- Passes a fingertip's press to a small switch inside a desk robot. It must click under a finger, but never from standing on a table.
- Datum: the robot's underside at Z 0, up positive; the table is at Z −0.4.
- Guide in the bottom cap: 4.6 mm bore from Z 0.6 to Z 2.2. Below it is a finger pocket 8 mm across.
- The button is inserted from above and must not fall out.
- Switch: 2.4 mm plunger, tip at Z 3.5, 1.6 N, 0.2 mm travel with its own stop. Tightening the base screws lowers it by 0.2 mm.
- Dry indoors. 20,000 a year.

The switch must never be held half pressed, so I work down from its lowest position. The plunger's tip comes down to Z 3.3, and the button's top is at Z 3.15, which leaves 0.15 mm of play.

A 5.8 mm flange rests on the guide's end and keeps the button in. The 4.2 mm shaft slides with 0.2 mm a side and ends at Z 0.1, 0.5 mm above the table. It stands 0.5 mm out of the pocket's floor. A full press takes 0.15 + 0.2 = 0.35 mm, so the fingertip still has 0.15 mm to push on when the switch stops.

It is injection moulded in ABS. A 1.4 mm hole from above leaves about 1.4 mm of material at the shaft's side and end, so the piece cools evenly. The plunger is wider than the hole and bears on the ring round it.

CAD program (OpenSCAD, mm):

```openscad
// Power button. Its flange keeps it in the cap and pushes the switch's plunger, whose own stop ends the stroke.

$fn = 96;
eps = 0.01;

FLAT = 28;  // centre to the standing flat
DRAFT = 0.6;
LEAD_IN = 0.3;
POWER_Z = -22;
BOARD_H = FLAT + POWER_Z;  // the power board's underside, on the shell's rails
BASE_DRAW = 0.2;  // the screws draw board and cap together by this, which clamps the shell between them
BUTTON_D = 4.2;
BUTTON_SUNK = 0.1;
BUTTON_FLANGE_D = 5.8;
BUTTON_GUIDE_H = 2.2;
BUTTON_CORE_D = 1.4;
BUTTON_FLOOR = 1.4;
BUTTON_PLAY = BASE_DRAW + 0.15;  // the draw takes up its share
SWITCH_H = 2.5;

// Half profile of a round boss or core pin along Z, d across at its small end; a boss's tip is chamfered.
module drafted(d, small_z, large_z, small_edge = 0) {
    sense = sign(large_z - small_z);
    small = d / 2;
    large = d / 2 + abs(large_z - small_z) * tan(DRAFT);
    tip = small_edge > 0
        ? [[small - small_edge, small_z], [small, small_z + sense * small_edge]]
        : [[small, small_z]];
    polygon(concat([[0, small_z]], tip, [[large, large_z], [0, large_z]]));
}

top = BOARD_H - SWITCH_H - BUTTON_PLAY;

rotate_extrude()
difference() {
    union() {
        drafted(BUTTON_D, BUTTON_SUNK, BUTTON_GUIDE_H, small_edge = LEAD_IN);
        drafted(BUTTON_FLANGE_D, top, BUTTON_GUIDE_H);
    }
    drafted(BUTTON_CORE_D, BUTTON_SUNK + BUTTON_FLOOR, top + eps);
}
```
